A robot arm's elbow turns on a fixed post that stands on the lower link. The post also holds a belt wheel that must not turn.

Heights from the post's seat, a recess 23.5 mm across and 1 mm deep in the link:

- Link: four M3 screws from below on a 14 mm circle at 45°, and reamed 3 mm holes at x 8.5 and −7.
- Bearing pair: 20 mm bore, stack 19 mm high starting at 9.82. Rings can be 0.25 mm under width each, and the inner ones must always be clamped.
- Wheel on top of the rings: 12 mm bore, 18 mm long, 4 × 4 × 10 key on +x. A washer and M4 screw hold it down.

Loads: 5.5 N m tilt from the arm, 630 N sideways at height 11, 2 N m running torque at the wheel. Clean room. Yearly need: 200.

Bearing seat, foot and wheel seat must share one axis, so the post is turned from 303 bar with all diameters in one chucking. Stainless needs no coating on the fits.

The foot is 23.47 mm across and its shoulder carries the rings. The journal is 19.985 mm, a close slip fit, and 18 mm long: 1 mm shorter than the stack. Even two rings 0.25 mm narrow still stand proud, so the wheel always clamps them. The 12 mm stub likewise ends 1 mm below the wheel's top for the washer.

At the 630 N peak, tilt and side pull add to 5.5 + 0.63 × 11 = 12.4 N m. Tipping over the foot's edge, that puts about 320 N on each far M3 screw.

Two pressed dowels, set unevenly, let the post go on only one way, so the keyway always points along the link. At the key, 2 N m is 333 N: on 6 × 2.5 mm in the post, 22 MPa, and on 6 × 1.5 mm in the wheel, 37 MPa.

The model, in build123d:

```python
"""Elbow post."""

import math
from build123d import *

def polar(radius, *angles):
    return [(radius * math.cos(math.radians(a)), radius * math.sin(math.radians(a))) for a in angles]


def bolt_circle(diameter, count, start=0):
    return polar(diameter / 2, *(start + 360 * k / count for k in range(count)))


PITCH = {2: 0.4, 3: 0.5, 4: 0.7, 5: 0.8, 6: 1, 8: 1.25}
TAP_DRILL = {2: 1.6, 3: 2.5, 4: 3.3, 5: 4.2, 6: 5, 8: 6.8}
DOWELS = {"Dowel": (4, 10), "Fork pin": (3, 10), "Pivot dowel": (3, 8), "Pusher dowel": (2.5, 8)}  # ISO 2338: diameter, length
PLAY, PRESS, SLIP, LEAD_IN = 0.03, 0.02, 0.01, 0.5  # off the shaft of a slip fit; off the hole of a pressed pin or ring; on the hole that slips over a dowel; chamfer where no other is given (this post's are 0.3)
BEARINGS = {"6201": (12, 18.4, 32, 10), "62201": (12, 18.4, 32, 14), "6802": (15, 17.9, 24, 5), "6902": (15, 19.2, 28, 7), "71804": (20, 23.8, 32, 7)}  # bore, inner ring, outside, width
KEYS = {8: (3, 3, 1.8), 12: (4, 4, 2.5), 14: (5, 5, 3), 15: (5, 5, 3)}  # DIN 6885 by shaft: width, height, depth in the shaft
LINK_GAP = 1
LOWER_LINK_H = 36
LOWER_FLOOR = 10
HUB_SEAT = 1
SPACER_L = 5
BEARING_STACK = 2 * BEARINGS["71804"][3] + SPACER_L
HUB_SHIM, HUB_NIP = (28, 31.9, 0.2), 0.02
HUB_BORE = BEARING_STACK + HUB_SHIM[2] - HUB_NIP
RING_TOP = BEARING_STACK - HUB_BORE
PIVOT_DOWELS = [(8.5, 0), (-7, 0)]
PIVOT_FOOT = 23.5
PIVOT_SCREWS = bolt_circle(14, 4, 45)
FIXED_BORE = 12
END_GAP = 1
FIXED_PULLEY_L = 18
KEY_L = {12: 10, 15: 18}
WAYS = {"+X": (1, 0, 0), "-X": (-1, 0, 0), "+Y": (0, 1, 0), "-Y": (0, -1, 0), "+Z": (0, 0, 1), "-Z": (0, 0, -1)}
HANGING = (Align.CENTER, Align.CENTER, Align.MAX)


def spots(way, points, level=0):
    """Places on the face at that level which looks that way; a point gives the two other coordinates."""
    k = "XYZ".index(way[1])
    return [Plane((*p[:k], level, *p[k:]), (0, 1, 0) if k == 0 else (1, 0, 0), WAYS[way]).location for p in points]


def drilled(places, diameter, depth):
    with Locations(*places):
        Cylinder(diameter / 2, depth, align=HANGING, mode=Mode.SUBTRACT)


def tapped(places, m, depth):
    """A blind thread, drilled three pitches deeper."""
    drilled(places, m, depth)
    drilled(places, TAP_DRILL[m], depth + 3 * PITCH[m])


def reamer(pin, pressed=False):
    """The size of a dowel's hole."""
    return round(DOWELS[pin][0] + (-PRESS if pressed else SLIP), 2)


def doweled(places, pressed=True, pin="Dowel"):
    """A blind reamed hole for half a dowel, drilled deeper than the reamer goes."""
    d, length = DOWELS[pin]
    depth = length / 2 + (not pressed)
    drilled(places, reamer(pin, pressed), depth)
    drilled(places, d - 0.1, depth + 1.5)


def cut_out(places, outline, depth, proud=0):
    """Cuts a sketch into the piece at each place."""
    for place in places:
        extrude(place * outline.moved(Pos(0, 0, proud)), amount=depth + proud, dir=-Plane(place).z_dir, mode=Mode.SUBTRACT)


def slot(width, travel, angle=0):
    with BuildSketch() as outline:
        SlotCenterToCenter(travel, width, rotation=angle)
    return outline.sketch


def lathe_section(outside, inside=(), edge=LEAD_IN):
    """Half the section of a turned piece. Each list is steps (diameter, from z, to z), rising; outer corners are chamfered."""
    loop = [(d / 2, z) for d, *zs in outside for z in zs] + [(d / 2, z) for d, *zs in inside or [(0, outside[0][1], outside[-1][2])] for z in zs][::-1]
    points = []
    for before, here, after in zip(loop[-1:] + loop, loop, loop[1:] + loop[:1]):
        back, on = Vector(before) - Vector(here), Vector(after) - Vector(here)
        size = min(edge, 0.4 * back.length, 0.4 * on.length)
        sharp = here[0] > 0 and back.cross(on).Z < 0
        points += [Vector(here) + way.normalized() * size for way in (back, on)] if sharp else [here]
    with BuildSketch(Plane.XZ) as section:
        Polygon(*points, align=None)
    return section.sketch


def shaft_keyway(shaft, z):
    width, _, depth = KEYS[shaft]
    cut_out(spots("+X", [(0, z)], shaft / 2), slot(width, KEY_L[shaft] - width, 90), depth)


def pivot_post(foot, stub):
    """Carries the bearings' inner rings; z = 0 lies 29 mm (foot) above the post's seat."""
    end = RING_TOP - END_GAP
    with BuildPart() as post:
        steps = [(PIVOT_FOOT - PLAY, -foot, -HUB_BORE), (BEARINGS["71804"][0] - PLAY / 2, -HUB_BORE, end)]
        revolve(lathe_section(steps + [(FIXED_BORE - PLAY, end, end + stub)] * (stub > 0), edge=0.3), Axis.Z)
        tapped(spots("-Z", PIVOT_SCREWS, -foot), 3, 8)
        tapped(spots("+Z", [(0, 0)], end + stub), 4, 9)
    return post.part


ELBOW_FOOT = LOWER_LINK_H + LINK_GAP + 2 * HUB_SEAT - LOWER_FLOOR
ELBOW_KEY_Z = KEY_L[FIXED_BORE] / 2 + 1

with BuildPart() as post:
    add(pivot_post(ELBOW_FOOT, FIXED_PULLEY_L))
    shaft_keyway(FIXED_BORE, ELBOW_KEY_Z)
    doweled(spots("-Z", PIVOT_DOWELS, -ELBOW_FOOT), pin="Pivot dowel")

result = post.part
```
